- Rotating pin of a miniature brushless motor that drives a small propeller directly. Heights in mm from the motor's mounting face.
- Runs in two oiled bronze bushes, bore 1.01 to 1.02. The lower one's outer face is at -0.65, the upper one's at 7.0.
- The rotor's cap sits between 7.0 and 9.0 and turns with it; its bore is 0.985 to 0.989.
- The propeller hub stands from 9.0 to 13.0 and grips over its upper 2 mm, with a bore of 0.91 to 0.97. Owners replace it.
- A bought retaining clip, 0.2 thick for a 0.8 neck, sits under the lower bush with 0.15 of end float.
- The table on which the craft stands is at -2.2.
- 60,000 rpm, 1.4 mN m, 0.35 N upward; 70 N down when a propeller is pushed on.
- 80,000 a year.

Three fits share this pin: running in the bushes, pressed in the cap, and gripped by the propeller. One plain diameter of 1.000 to 0.996 mm serves them all. It is 0.007 to 0.015 tight in the cap and free in the bushes.

The material is stainless steel 420, hardened to 52 HRC for wear at 60,000 rpm. At 80,000 a year the blank is cut from wire and pointed in one blow. The groove is rolled between flat dies, and after hardening the pin is ground over its whole length. That includes the 0.45 mm land below the groove: rolling swells it, and with the cap pressed on, this end goes down through both bushes with as little as 0.01 mm of play.

It is 14.45 mm long, from -1.45 to 13. The top ends flush with the propeller's hub, and the bottom stays 0.75 mm off the table. The groove is 0.25 mm wide and 0.8 across, with its lower wall at -1.0, which gives the clip its 0.15 of float. Both ends have 0.1 mm chamfers, and the plain end goes into the cap first.

The model, in CadQuery:

```python
"""Shaft."""

import cadquery as cq

SMALL_LEAD_IN = 0.1
TUBE_TOP = 6.75
NOSE_H = 0.4
FLANGE_T = 0.25
SHAFT_D, SHAFT_BOTTOM, SHAFT_TOP = 1, -1.45, 13  # the plain ground 1 mm pin that whoop propellers are made for
GROOVE_D = 0.8
GROOVE_W = 0.25
CLIP_T = 0.2
END_FLOAT = 0.15
BUSH_FACES = (-NOSE_H - FLANGE_T, TUBE_TOP + FLANGE_T)
CLIP_TOP = BUSH_FACES[0] - END_FLOAT


def shaft_profile(d=SHAFT_D):
    r, c = d / 2, SMALL_LEAD_IN
    return [(0, SHAFT_BOTTOM), (r - c, SHAFT_BOTTOM), (r, SHAFT_BOTTOM + c), (r, SHAFT_TOP - c), (r - c, SHAFT_TOP), (0, SHAFT_TOP)]


groove = (
    cq.Workplane("XY", origin=(0, 0, CLIP_TOP - CLIP_T))
    .circle(SHAFT_D)
    .circle(GROOVE_D / 2)
    .extrude(GROOVE_W)
)

shaft = (
    cq.Workplane("XZ")
    .polyline(shaft_profile())
    .close()
    .revolve(360, (0, 0, 0), (0, 1, 0))
    .cut(groove)
)

result = shaft
```
